- Joins the front and rear legs on one side of a machine stand, so the feet cannot spread; also the mounting for transport casters.
- Measured from the middle of the stand's side: M8 leg bolts at 555 and 579 mm each way, all 184 mm above the floor, through the legs' flat outer faces.
- Casters hang below on M8 bolts at 480 and 555 mm each way, 24 mm out from the leg faces.
- Two 6 mm upright plates are welded on, 450 mm each way, to carry a long bar.
- Worst load: 470 N upward from one caster, with the stand rocking on two.
- Nothing may reach inward past the leg faces, where pallets pass. Length up to 1300 mm.
- Indoor use, 300 pieces a year.

Two faces are wanted, an upright one against the legs and a level one for casters, so I take steel angle, 40 x 40 x 3 mm. It is sawn to 1190 mm, which leaves about 16 mm beyond the last leg hole.

The upright flange has its holes 24 mm above the heel, which puts the heel 160 mm over the floor. The level flange points outward, away from the pallets, with 9 mm caster holes 24 mm from the heel.

A caster's 470 N acts 21 mm outside the upright flange and bends the level one with 9.9 N m. If only the 75 mm between its two holes carried this, the stress would be 9,900 / (75 x 3² / 6) = 88 MPa, well inside S235. The level flange also gives the welded plates a seat.

The model, in CadQuery:

```python
"""Side brace.

The origin is at the middle of the heel, against the leg faces and 160 mm above the floor.
x points outward from the legs, y along the brace, z up.
"""

from math import cos, radians, tan
import cadquery as cq

CLEAR = {3: 3.4, 4: 4.5, 5: 5.5, 6: 6.6, 8: 9, 10: 11}  # clearance holes, ISO 273
PLATFORM_W = 250
DECK_Y = PLATFORM_W / 2
LEG_LEAN = 22
LEG_W = 50
LEG_HEEL_Z = 1197  # where the leg's inner face meets its plate
WELD_PLATE_T = 6
FOOT_Y = DECK_Y + WELD_PLATE_T + LEG_W / 2 / cos(radians(LEG_LEAN)) + (LEG_HEEL_Z - WELD_PLATE_T) * tan(radians(LEG_LEAN))
ANGLE_W, ANGLE_T, ANGLE_GAUGE = 40, 3, 24
BRACE_L, BRACE_Z, BRACE_BOLT_Y, CASTER_HOLE_Y = 1190, 160, 12, (480, 555)


def leg_y(z):
    """How far a leg's centre line stands out at height z."""
    return FOOT_Y - (z - WELD_PLATE_T) * tan(radians(LEG_LEAN))


def angle_section(w, h, t):
    return [(0, 0), (w, 0), (w, t), (t, t), (t, h), (0, h)]


BRACE_HOLES = [(leg_y(BRACE_Z + ANGLE_GAUGE) + y, BRACE_Z + ANGLE_GAUGE) for y in (-BRACE_BOLT_Y, BRACE_BOLT_Y)]

brace = (
    cq.Workplane("XZ")
    .polyline(angle_section(ANGLE_W, ANGLE_W, ANGLE_T))
    .close()
    .extrude(BRACE_L / 2, both=True)
    .copyWorkplane(cq.Workplane("YZ"))
    .pushPoints([(s * y, ANGLE_GAUGE) for s in (-1, 1) for y, _ in BRACE_HOLES])
    .circle(CLEAR[8] / 2)
    .cutBlind(ANGLE_T)
    .copyWorkplane(cq.Workplane("XY"))
    .pushPoints([(ANGLE_GAUGE, s * y) for s in (-1, 1) for y in CASTER_HOLE_Y])
    .circle(CLEAR[8] / 2)
    .cutBlind(ANGLE_T)
)

result = brace
```
